- Covers the open gearbox of a toy fish, looks like its back, and has the fin by which a child lifts the boat (180 g, 1.8 N).
- Datum: gearbox rim, on the motor's upright axis; x aft, z up.
- Rim opening: x = -2.9 to 18.6, y = ±19.1. Ledges lie 3.4 below the rim.
- Catches: a lip each side, x = 3.8 to 9.3, inner edge y = ±18.5, underside 1.2 below the rim.
- A turning 2 mm axle crosses at x = 14, z = 1.5.
- Gear guards, within y = ±15.5, rise to z = 14.5 from x = -14.2 to 14, and to 11.5 as far as x = 29.4.
- The battery box starts at x = 42, with 1 mm leads rising in front of it. The eye piece ends at x = -22.
- Comes off by hand, without tools. Splashed. 100,000 a year.

Lifting decides how it is held: friction alone could let go, so it needs hooks. Two side tabs reach down inside the rim and stand on the ledges. A barb on each reaches 0.5 mm in under its lip, with a flat top that does not cam out under load. Pinching the tabs frees them. A slot in each tab, 3.8 mm wide at the axle, passes it with 0.9 mm to spare on either side.

The hood is 58.7 x 36.6 mm with a 1.6 mm wall. It clears the guards and stops 1.6 mm short of the battery box, enough for the leads.

The fin tapers from about 1.9 mm thick at the hood to 1.4 mm at its top and stands about 22 mm above the hood, enough for finger and thumb. Its edges are rounded.

I mould it in ABS, parted at the hood's lower edge. The barbs face up, so blades in the upper mould half form them and no side core is needed.

CAD program (FreeCAD, mm):

```python
"""Dorsal cover. Its origin lies on the motor's axis at the hood's lower edge, 10 mm above the gearbox's rim; x aft, z up."""

import FreeCAD as App
import Part
from FreeCAD import Vector
from math import radians, tan

DRAFT = 0.6  # on walls, ribs and bosses
SHUT_OFF = 3  # on the ends of the tabs
LEAD_IN = 0.3
HULL_L = 128
HULL_W = 90
AXLE_Z = 35
MODULE = 0.5
PINION_TEETH = 8
WHEEL_TEETH = 48
CROWN_X = -MODULE * (PINION_TEETH + WHEEL_TEETH) / 2  # the crown gear's pin and the motor, ahead of the axle
CASE_FRONT = -18.3
CASE_BACK = 6
CASE_RIM = -1.5
CASE_WALL = 1.4
CASE_R = 3
CATCH_T = 1.2
CATCH_PLAY = 0.15
AXLE_ARM_TOP = 3
HOOD_Z, HOOD_HALF, HOOD_END, HOOD_H, HOOD_END_H, HOOD_END_R, HOOD_EDGE_R, HOOD_WALL = 43.5, 18.3, 40.4, 11, 5.6, 4, 1, 1.6
FIN_T, FIN_NOSE, FIN_BROW, FIN_PEAK, FIN_R, FIN_EDGE_R = 2.1, (-16.5, 9.8), (-5, 22.5), (40, 35), 7, 0.4
HOOD_TAB_DEPTH, HOOD_NOTCH_W, HOOD_BARB, HOOD_TAB_R = 3.4, 4, 0.6, 1
HOOD_BARB_Z = AXLE_Z + CASE_RIM - CATCH_T - CATCH_PLAY - HOOD_Z
SIDES = (-1, 1)


def lean(height, draft=DRAFT):
    """How far a drafted wall moves in over that height."""
    return abs(height) * tan(radians(draft))


def about(middle, size):
    return middle - size / 2, middle + size / 2


def prism(points, direction):
    """A closed polygon, extruded."""
    return Part.Face(Part.makePolygon(points + points[:1])).extrude(direction)


def block(x, y, z, draft=DRAFT):
    """A drafted block that spans x and y at z[0] and narrows toward z[1]."""
    (low, a), (high, b) = sorted([(z[0], 0), (z[1], lean(z[1] - z[0], draft))])
    # a wedge tapers along its y, which is then turned up to z
    wedge = Part.makeWedge(
        x[0] + a, low, -y[1] + a, -y[1] + b, x[0] + b,
        x[1] - a, high, -y[0] - a, -y[0] - b, x[1] - b,
    )
    return wedge.rotated(Vector(0, 0, 0), Vector(1, 0, 0), 90)


def side_view(outline, tangent, corner, r, half):
    """An outline in x and z, extruded to half on each side of the middle, with one corner rounded.

    An arc that leaves the last point along the tangent closes it.
    """
    points = [Vector(x, -half, z) for x, z in outline]
    start, end = points[-1], points[0]
    chord = end - start
    bisector = tangent * (1 / tangent.Length) + chord * (1 / chord.Length)
    middle = start + bisector * (chord.Length ** 2 / 2 / bisector.dot(chord))
    wire = Part.Wire(Part.makePolygon(points).Edges + [Part.Arc(start, middle, end).toShape()])
    solid = Part.Face(wire).extrude(Vector(0, 2 * half, 0))
    place = Vector(corner[0], 0, corner[1])
    return solid.makeFillet(r, [e for e in solid.Edges if (e.CenterOfMass - place).Length < 0.001])


def hood_body(inset=0):
    """The solid hood, or the room that lies so far inside its skin."""
    half, end = HOOD_HALF - inset, HOOD_END - inset
    height = HOOD_H + 1
    top = half - lean(height)
    nose = Part.makeCone(half, top, height, Vector(0, 0, 0), Vector(0, 0, 1), 180)
    nose = nose.rotated(Vector(0, 0, 0), Vector(0, 0, 1), 90)
    section = [Vector(0, -half, 0), Vector(0, half, 0), Vector(0, top, height), Vector(0, -top, height)]
    plan = nose.fuse(prism(section, Vector(2 * HOOD_END, 0, 0))).removeSplitter()

    crest, corner = (0, HOOD_H - inset), (end - lean(HOOD_END_H), HOOD_END_H - inset)
    outline = [corner, (end, 0), (-2 * half, 0), (-2 * half, crest[1]), crest]
    side = side_view(outline, Vector(1, 0, 0), corner, HOOD_END_R - inset, HOOD_HALF + 1)
    body = plan.common(side).removeSplitter()
    if not inset:
        edges = []
        for e in body.Edges:
            c = e.CenterOfMass
            if c.z > 0.1 and abs(c.y) > 1 and (c.z > HOOD_H - 3.5 or c.x > HOOD_END - HOOD_END_R):
                edges.append(e)
        body = body.makeFillet(HOOD_EDGE_R, edges)
    return body


def hood_tab_ends():
    """Where the side tabs start and end, at the hood's lower edge."""
    spread = lean(AXLE_Z + CASE_RIM - HOOD_Z, SHUT_OFF) - CATCH_PLAY
    return CASE_FRONT + CASE_WALL - CROWN_X - spread, CASE_BACK - CASE_WALL - CROWN_X + spread


rim = AXLE_Z + CASE_RIM - HOOD_Z

run = Vector(FIN_PEAK[0] - FIN_BROW[0], 0, FIN_PEAK[1] - FIN_BROW[1])
outline = [FIN_NOSE, (FIN_NOSE[0], 1), (HOOD_END - 0.1, 1), FIN_PEAK, FIN_BROW]
fin = side_view(outline, run * -1, FIN_PEAK, FIN_R, FIN_T)
fin = fin.common(block((-HOOD_END, 2 * HOOD_END), about(0, FIN_T), (0, FIN_PEAK[1]))).removeSplitter()
fin = fin.makeFillet(FIN_EDGE_R, [e for e in fin.Edges if abs(e.CenterOfMass.y) > 0.3 and e.CenterOfMass.z > 2])

hood = hood_body().fuse(fin).removeSplitter()
hood = hood.cut(hood_body(HOOD_WALL))

front, back = hood_tab_ends()
foot, face = rim - HOOD_TAB_DEPTH, HOOD_HALF + lean(HOOD_BARB_Z)
# they stand on the ledges inside the gearbox's rim; pinching them frees their barbs
tabs = block((front, back), about(0, HULL_W), (0, foot), draft=SHUT_OFF)
tabs = tabs.common(block(about(0, HULL_L), about(0, 2 * HOOD_HALF), (0, foot), draft=-DRAFT))
tabs = tabs.makeFillet(HOOD_TAB_R, [e for e in tabs.Edges if foot + 1 < e.CenterOfMass.z < -1])
tabs = tabs.makeChamfer(LEAD_IN, [e for e in tabs.Edges if e.CenterOfMass.z < foot + 0.01])
for side in SIDES:
    barb = [(face - LEAD_IN, HOOD_BARB_Z), (face + HOOD_BARB, HOOD_BARB_Z), (face + HOOD_BARB, HOOD_BARB_Z - 0.4), (face - LEAD_IN, foot)]
    points = [Vector(front + CASE_R - 0.5, side * y, z) for y, z in barb[::-side]]
    tabs = tabs.fuse(prism(points, Vector(-CROWN_X - front - CASE_R, 0, 0)))
tabs = tabs.removeSplitter()
tabs = tabs.cut(block(about(0, 2 * HOOD_END), about(0, 2 * (HOOD_HALF - HOOD_WALL)), (0, 2 * rim), draft=-DRAFT))
tabs = tabs.cut(block(about(-CROWN_X, HOOD_NOTCH_W), about(0, HULL_W), (2 * rim, AXLE_Z + AXLE_ARM_TOP + 0.5 - HOOD_Z)))

result = hood.fuse(tabs).removeSplitter()
Part.show(result)
```
